- Holds the fixed bearing of a ball screw, and joins an actuator's barrel to its transfer case.
- Datum: the screw's axis and the case's face.
- Bearing: outside 75 mm, 34 mm wide, its near face 6 mm from the case. A ring of the same diameter stands 6 mm into this part, centres it on the case and clamps the outer race. The inner race and screw need a 66 mm passage.
- Barrel: bore 118 mm, starting 55 mm from the case. A crushable stop, 96 to 112.5 mm across, rests on this part inside it.
- Four M12 tie rods on one side and four M12 screws on the other, all at ±54 mm.
- The motor's flank is 109 mm from the axis, and shifts up to 2 mm each way to tension the belt. An M6 screw, 25 mm long, must push it outward over that whole range, 27 mm from the case.
- Thrust 21 kN; the stop crushes at 85 kN.
- 18 a year.

Bearing seat and barrel spigot must share one axis, or the long screw runs bent. I mill and bore both in one aluminium billet; 18 a year don't justify a casting. They face opposite ways, so the 66 mm passage is bored in one clamping with the seat, and the block, once turned over, is set true to it with a dial gauge before the spigot is milled.

The seat is 75 mm wide and 40 mm deep: 6 for the centring ring and 34 for the bearing. Behind it a shoulder is left down to 66 mm. The thrust presses on it with 21 kN / 997 mm² = 21 MPa, which 6061-T6 bears easily.

On the far face a spigot, 117.9 mm across and 6 mm high, centres the barrel and gives the crushable stop a full ring to rest on. Tie rods and case screws share four axes, each threaded 23 mm deep from its own side.

I make the block 200 mm square. Its flank then lies 9 mm from the motor in its middle place, and the M6 jack screw needs to stand out only 3 to 7 mm under its head.

CAD program (FreeCAD, mm):

```python
"""Ram bearing block."""

import FreeCAD as App
import Part
from FreeCAD import Vector

UP = Vector(0, 0, 1)
X = Vector(1, 0, 0)


def grid(x, y, x0=0, y0=0):
    """The four corners of a rectangle, x and y either side of its centre."""
    return [(x0 + i * x, y0 + j * y) for i, j in ((-1, -1), (1, -1), (1, 1), (-1, 1))]


PITCH = {3: 0.5, 5: 0.8, 6: 1, 8: 1.25, 10: 1.5, 12: 1.75, 16: 2, 20: 2.5}
TAP_DRILL = {3: 2.5, 5: 4.2, 6: 5, 8: 6.8, 10: 8.5, 12: 10.2, 16: 14, 20: 17.5}
HEX_HEAD = {6: (10, 4)}  # ISO 4017: across flats, high
LEAD_IN = 0.5  # chamfer on bores and spigots
SLIP = 0.05  # comes off a spigot
SPIGOT = 6

belt_set, jack, jack_l = 2, 6, 25  # a jack screw shifts the motor so far each way to tension the belt
floor, centres = 30, 199
block, block_l = 200, 55
tie, tie_half, case_screw_l = 12, 54, 50
bore = 118
bearing, bearing_w, shoulder = 75, 34, 66
motor, flange_t = 180, 18

ties = grid(tie_half, tie_half)
tie_thread = case_screw_l - floor + 3

# The jack screw is turned out of the block until its head bears on the motor.
jack_out = centres - motor / 2 - block / 2 - HEX_HEAD[jack][1]
jack_seat = Vector(block / 2, 0, 1.5 * flange_t)
jack_thread = jack_l - jack_out + belt_set + 2

# Block with rounded upright edges
body = Part.makeBox(block, block, block_l, Vector(-block / 2, -block / 2, 0))
upright = [e for e in body.Edges if e.BoundBox.ZLength > block_l / 2]
body = body.makeFillet(4, upright)

# Barrel spigot
spigot = Part.makeCylinder(bore / 2 - SLIP, SPIGOT, Vector(0, 0, block_l))
rim = [e for e in spigot.Edges if e.CenterOfMass.z > block_l + SPIGOT - 0.01]
spigot = spigot.makeChamfer(LEAD_IN, rim)
body = body.fuse(spigot).removeSplitter()

# Shoulder bore and bearing seat
body = body.cut(Part.makeCylinder(shoulder / 2, block_l + SPIGOT))
body = body.cut(Part.makeCylinder(bearing / 2, SPIGOT + bearing_w))
body = body.cut(Part.makeCone(bearing / 2 + LEAD_IN, bearing / 2, LEAD_IN))

# Threads for tie rods and case screws; their drills meet in the middle of the block.
for x, y in ties:
    body = body.cut(Part.makeCylinder(TAP_DRILL[tie] / 2, block_l, Vector(x, y, 0)))
    body = body.cut(Part.makeCylinder(tie / 2, tie_thread, Vector(x, y, block_l), -UP))
    body = body.cut(Part.makeCylinder(tie / 2, tie_thread, Vector(x, y, 0), UP))

# Jack screw thread; the drill goes three pitches further.
body = body.cut(Part.makeCylinder(TAP_DRILL[jack] / 2, jack_thread + 3 * PITCH[jack], jack_seat, -X))
body = body.cut(Part.makeCylinder(jack / 2, jack_thread, jack_seat, -X))

result = body.removeSplitter()
Part.show(result)
```
